A camera drone stands on two legs that fold outward by hand. Design the catch that keeps a leg down.

The leg is a 16 mm tube between two flat cheeks, 22 mm apart inside. It swings about a pivot across the cheeks. The catch sits about 34 mm down the leg from that pivot, on the inboard side. Both cheeks have 2.7 mm holes at 9.65 and 18.95 mm from the tube's axis.

The legs splay, so the drone's weight tries to pull the tube out of the catch: 1.4 N m about the pivot on a floor without grip. We want at least 2 N m before it lets go, for landings, and no more than 4 N m, so that a hand can fold it. Friction at the pivot gives 0.4 N m. The catch is also the leg's stop. It sees sun, grit and wet grass. We buy 4,000 a year.

A hand must be able to open it, so the catch is a C-shaped mouth with two springing jaws, moulded in acetal. It must be a carbon-black grade for outdoor use, as plain acetal turns brittle in the sun. The back of the mouth is the leg's stop.

Width sets the holding force. At an estimated 5.5 N for each mm, 13 mm gives 72 N. The middle of the jaws is 35.5 mm from the pivot, so that is 2.5 N m, or 2.9 N m with friction. This lies between the two limits and is to be tested.

The throat is 13.7 mm for the 16 mm tube. The lips are drawn 0.2 mm into the tube, so they press it home without play. Each jaw's outer edge slopes away from its cheek, by 0.6 mm at the tube's axis and 1.5 mm at the tip, to give it room to bend. The price is that a knock across the cheeks moves the tube a little before a cheek backs the jaw.

A scoop behind the tube spreads the bending at the jaws' roots. Four pilot holes take thread-forming screws, and pockets core out the thick body.

CAD program (CadQuery, mm):

```python
"""Leg holder, between the leg's cheeks, which are the plates named below.

The origin is midway between the screws, 34 mm down the leg from its pivot.
X points outboard, with the tube's axis at x = MOUTH_X; Y runs across the cheeks and Z down the leg.
"""

import math
import cadquery as cq

BOOM_D = 16
PILOT_D, PILOT_DEPTH, PILOT_MOUTH = 2, 7.5, 0.4  # for thread-forming screws
DRAFT = 0.5
GAP = 22
MOUTH_X, HOLDER_SCREW_X = 14.3, 4.65
LEG_HOLDER_Z = (-5, 8)
LIP_ANGLE, LIP_R, LIP_GRIP = 27, 1, 0.2  # each lip is drawn free, into the tube; the throat is 13.7
JAW_L, JAW_HEEL, JAW_RELIEF = 6.2, 8, (0.6, 1.5)  # relief over the tube's axis and at the tip: the plate backs a jaw just past the throat
SCOOP_X, SCOOP_BACK, SCOOP_R = 3.2, 7.6, 2.2  # a scoop under the roots spreads the bending, to a strain of 2.3 % at most
HOLDER_BACK, NOTCH_X, NOTCH_D = 8, -2.5, 9
POCKET_Y, POCKET_L, POCKET_D, POCKET_FLOOR = 7.8, 3.8, 3.4, 2
CORES, CORE_D, CORE_FLOOR = [(3.4, 4.8), (-4.8, 7.8)], 2.5, 2.5  # round pockets, which stop that far short of the screws' axes


def both_halves(half):
    """An outline that is symmetric about X, from its upper half."""
    return half + [(x, -y) for x, y in reversed(half)]


def four_corners(x, y):
    return [(x, y), (-x, y), (-x, -y), (x, -y)]


def jaw_edge(mouth_x):
    """The outer edge of a jaw, from its tip. It falls away from its plate, so that it has room to bend."""
    return [(mouth_x + JAW_L, GAP / 2 - JAW_RELIEF[1]), (mouth_x, GAP / 2 - JAW_RELIEF[0]), (mouth_x - JAW_HEEL, GAP / 2)]


def single_holder_edge():
    return jaw_edge(MOUTH_X) + [(-HOLDER_BACK, GAP / 2)]


def jaw_scoop(mouth_x, depth):
    """The tube's circle once more, set back and cut off just before the seat."""
    r = BOOM_D / 2
    corner_x = SCOOP_X - SCOOP_BACK + SCOOP_R  # centre of the corner's fillet, from the scoop's centre
    corner_y = math.sqrt((r - SCOOP_R) ** 2 - corner_x**2)
    k = r / (r - SCOOP_R)
    root_x, root_y = k * corner_x - SCOOP_X, k * corner_y
    end_y = math.sqrt(r**2 - SCOOP_X**2)
    return (
        cq.Workplane("XY", origin=(mouth_x, 0, 0))
        .moveTo(-SCOOP_BACK, -corner_y)
        .lineTo(-SCOOP_BACK, corner_y)
        .tangentArcPoint((root_x, root_y), relative=False)
        .threePointArc((-SCOOP_X, r), (0, end_y))
        .lineTo(0, -end_y)
        .threePointArc((-SCOOP_X, -r), (root_x, -root_y))
        .tangentArcPoint((-SCOOP_BACK, -corner_y), relative=False)
        .close()
        .extrude(depth, taper=-DRAFT)
    )


def snap_mouth(mouth_x, depth):
    """The opening between two jaws. It widens away from the parting."""
    r, angle = BOOM_D / 2, math.radians(LIP_ANGLE)
    slope = math.tan(angle)
    nose = r - LIP_GRIP + LIP_R
    crest_x = mouth_x + nose * math.sin(angle)
    crest_y = nose * math.cos(angle) - LIP_R * math.hypot(1, slope)
    crest = (crest_x, crest_y)
    lip_outline = (
        cq.Sketch()
        .polygon([crest, (crest_x + r, crest_y + r * slope), (crest_x - r, crest_y + r * slope), crest])
        .vertices()
        .fillet(LIP_R)
    )
    lip = cq.Workplane("XY").placeSketch(lip_outline).extrude(depth, taper=DRAFT)
    return (
        cq.Workplane("XY")
        .center(mouth_x + JAW_L, 0)
        .slot2D(2 * JAW_L + BOOM_D, BOOM_D)  # runs out past the jaws' tips
        .extrude(depth, taper=-DRAFT)
        .cut(lip)
        .cut(lip.mirror("XZ"))
    )


def back_notch(depth):
    return (
        cq.Workplane("XY")
        .center(NOTCH_X - HOLDER_BACK / 2, 0)
        .slot2D(HOLDER_BACK + NOTCH_D, NOTCH_D)
        .extrude(depth, taper=-DRAFT)
    )


def holder(edge, depth):
    """A moulded block between two plates, from its parting at z = 0. Its seats are square; its ends have draft."""
    tip, back = edge[0][0], edge[-1][0]
    ends = cq.Workplane("XY").center((tip + back) / 2, 0).rect(tip - back, 2 * GAP).extrude(depth, taper=DRAFT)
    return cq.Workplane("XY").polyline(both_halves(edge)).close().extrude(depth).intersect(ends)


def pockets(spots, length, width, depth, floor=POCKET_FLOOR):
    """Blind pockets that core out the thick places of a holder."""
    return (
        cq.Workplane("XY", origin=(0, 0, depth))
        .pushPoints(spots)
        .slot2D(length, width)
        .extrude(floor - depth, taper=1)
    )


def round_cores(face):
    """More pockets, from the face of a single holder at z = face toward its screws."""
    return (
        cq.Workplane("XY", origin=(0, 0, face))
        .pushPoints(both_halves(CORES))
        .circle(CORE_D / 2)
        .extrude(math.copysign(CORE_FLOOR, face) - face, taper=1)
    )


def pilot_hole():
    """For a thread-forming screw, from y = 0 down, with its lead-in."""
    r = PILOT_D / 2
    return (
        cq.Workplane("XY")
        .polyline([(0, 0), (0, -PILOT_DEPTH), (r, -PILOT_DEPTH), (r, -PILOT_MOUTH), (r + PILOT_MOUTH, 0)])
        .close()
        .revolve(360, (0, 0, 0), (0, 1, 0))
    )


inner, outer = LEG_HOLDER_Z
height = outer - inner
piece = (
    holder(single_holder_edge(), height)
    .cut(snap_mouth(MOUTH_X, height))
    .cut(jaw_scoop(MOUTH_X, height))
    .cut(back_notch(height))
    .cut(pockets([(0, POCKET_Y), (0, -POCKET_Y)], POCKET_L, POCKET_D, height))
    .translate((0, 0, inner))
    .cut(round_cores(outer))
)
for x, y in four_corners(HOLDER_SCREW_X, GAP / 2):
    pilot = pilot_hole() if y > 0 else pilot_hole().mirror("XZ")
    piece = piece.cut(pilot.translate((x, y, 0)))

result = piece
```
